The gear wanted here turns on a fixed 1.2 mm pin that stands on a round hood, 5.6 mm across at its top with 1 degree of draft, and it rests on that top (z = 0). On one side, 7.5 mm away, a shaft carries both its mates: a driving pinion of 15 teeth, module 0.2, shift +0.4, from z = -2.95 to -1.65, and a driven wheel of 40 teeth, module 0.3, shift -0.35, from z = 1.35 to 3.25, with a ratio of 4 : 1 in each mesh. Another wheel turns below z = -2.95, a pinion 5.8 mm across on the mates' shaft starts at z = -1.65, and a fixed boss ends the room at z = 3.55; the stall torque is 0.11 N m, the need 20,000 a year, and no bore under 3 mm can be finished after hardening.

The input mesh lies below the surface this gear runs on, so it becomes a hat: a 60-tooth wheel as the brim, a crown over the hood, and a 10-tooth pinion on top. The hollow is 6.1 across and leaves 0.25 all round the hood, inside a wall of 0.7.

The pinion pushes with 0.11 / 0.0015 = 73 N over 1.9 of face, about 430 MPa at the root. That asks for hardened 16MnCr5. A hob can't run out between the upper pinion and the crown, so the piece is metal injection moulded.

The brim is 0.8 thick and passes 0.25 above the wheel below and 0.25 under the pinion over it. The bore is reamed to 1.23 and is about 3.1 long between its lead-ins. Its 0.03 of play lets the rim tip by 0.03 / 3.1 x 6.1 = 0.06, which those gaps take.

CAD program (build123d, mm):

```python
"""Second gear. Shaped like a hat, to cover the hood, on whose top it runs. Here z = 0 is the brim's underside, 2.7 below the hood's top."""

import math
from collections import namedtuple
from build123d import *

Gear = namedtuple("Gear", "module teeth shift thinning addendum dedendum pressure_angle", defaults=(1, 1.25, 20))
DEEP_ROOT = 1.4                           # in modules
WHEEL_2 = Gear(0.2, 60, -0.3, 0.05, 1, DEEP_ROOT)
PINION_2 = Gear(0.3, 10, 0.4, 0.01, 0.85, DEEP_ROOT)


def pitch_r(gear):
    return gear.module * gear.teeth / 2


def tip_r(gear):
    return pitch_r(gear) + gear.module * (gear.addendum + gear.shift)


def base_r(gear):
    return pitch_r(gear) * math.cos(math.radians(gear.pressure_angle))


def root_r(gear):
    return pitch_r(gear) - gear.module * (gear.dedendum - gear.shift)


HOOD_Z = 21.5
REAR_PIN_D = 1.2
RUN = 0.03
LEAD_IN = 0.15
GEAR_2_Z, GEAR_2_L, WHEEL_2_B, HAT_D, HAT_H, HAT_ROOM_D = 18.8, 6.1, 0.8, 7.5, 3.8, 6.1


def polar(r, angle):
    return r * math.cos(angle), r * math.sin(angle)


def half_tooth(gear, r):
    """Half the angle that an involute tooth spans at radius r; radial inside the base circle."""
    alpha = math.radians(gear.pressure_angle)
    here = math.acos(base_r(gear) / max(r, base_r(gear)))
    thickness = gear.module * (math.pi / 2 + 2 * gear.shift * math.tan(alpha)) - gear.thinning
    return thickness / (2 * pitch_r(gear)) + math.tan(alpha) - alpha - math.tan(here) + here


def root_round(gear):
    """The radius at which the flanks run into a full round that touches the root circle."""
    base, radius = base_r(gear), 0
    for _ in range(30):
        centre = root_r(gear) + radius
        radius = (radius + min(base, centre) * (math.pi / gear.teeth - half_tooth(gear, centre))) / 2
    roll = math.sqrt(max(centre ** 2 - base ** 2, 0)) - radius
    return math.hypot(base, roll) if roll > 0 else math.sqrt(centre ** 2 - radius ** 2)


def teeth(gear, z=0, tip=None, root=None, play=0):
    """A toothed outline at height z, with its first tooth on +x. The roots are full rounds, unless a flat root's radius is given."""
    tip, foot, root = tip or tip_r(gear), root or root_round(gear), root or root_r(gear)
    start = base_r(gear) if base_r(gear) - foot > 0.05 else foot
    radii = (start, 0.55 * start + 0.45 * tip, tip)
    step, edges = 2 * math.pi / gear.teeth, []
    for k in range(gear.teeth):
        def at(r, side, tooth=k):
            return *polar(r, tooth * step + side * (half_tooth(gear, r) + play / r)), z
        if start > foot:
            edges += [Edge.make_line(at(foot, side), at(start, side)) for side in (-1, 1)]
        edges += [Edge.make_three_point_arc(*(at(r, side) for r in radii)) for side in (-1, 1)]
        edges.append(Edge.make_three_point_arc(at(tip, -1), at(tip, 0), at(tip, 1)))
        edges.append(Edge.make_three_point_arc(at(foot, 1), at(root, 0, k + 0.5), at(foot, -1, k + 1)))
    return Face(Wire.combine(edges)[0])


def post(x, foot, top, d, draft):
    """A drafted round post on the centre line, d across at its free end, which may hang below its foot."""
    root = d / 2 + abs(top - foot) * math.tan(math.radians(draft))
    return Solid.make_cone(root, d / 2, abs(top - foot), Plane((x, 0, foot), z_dir=(0, 0, top - foot)))


def turned(profile):
    """A half section (radius, height) to revolve about z."""
    with BuildSketch(Plane.XZ) as sketch:
        Polygon(*profile, align=None)
    return sketch.sketch


def rim(part, z, d, x=0, y=0):
    """The round edge of diameter d about (x, y) at height z."""
    return part.edges().filter_by(GeomType.CIRCLE).filter_by(
        lambda e: abs(2 * e.radius - d) < 0.02 and (e.arc_center - Vector(x, y, z)).length < 1e-3)


def pin_bore(d, z0, z1):
    """A reamed running bore, with a lead-in at each end."""
    r = (d + RUN) / 2
    return turned([(0, z0), (r + LEAD_IN, z0), (r, z0 + LEAD_IN), (r, z1 - LEAD_IN), (r + LEAD_IN, z1), (0, z1)])


def tooth_lead_in(r, z, size):
    """The ring that chamfers the upper ends, at z, of teeth whose tips have the radius r."""
    return turned([(r - size, z), (r + 0.1, z - size - 0.1), (r + 0.1, z)])


room = HOOD_Z - GEAR_2_Z
with BuildPart() as gear:
    extrude(teeth(WHEEL_2), WHEEL_2_B)
    add(post(0, WHEEL_2_B, HAT_H, HAT_D, 1))
    fillet(rim(gear, HAT_H, HAT_D), 0.6)
    extrude(teeth(PINION_2, HAT_H), GEAR_2_L - HAT_H)
    revolve(tooth_lead_in(tip_r(PINION_2), GEAR_2_L, LEAD_IN), Axis.Z, mode=Mode.SUBTRACT)
    add(post(0, 0, room, HAT_ROOM_D, 1), mode=Mode.SUBTRACT)
    fillet(rim(gear, room, HAT_ROOM_D), 0.2)
    revolve(pin_bore(REAR_PIN_D, room, GEAR_2_L), Axis.Z, mode=Mode.SUBTRACT)

result = gear.part
```
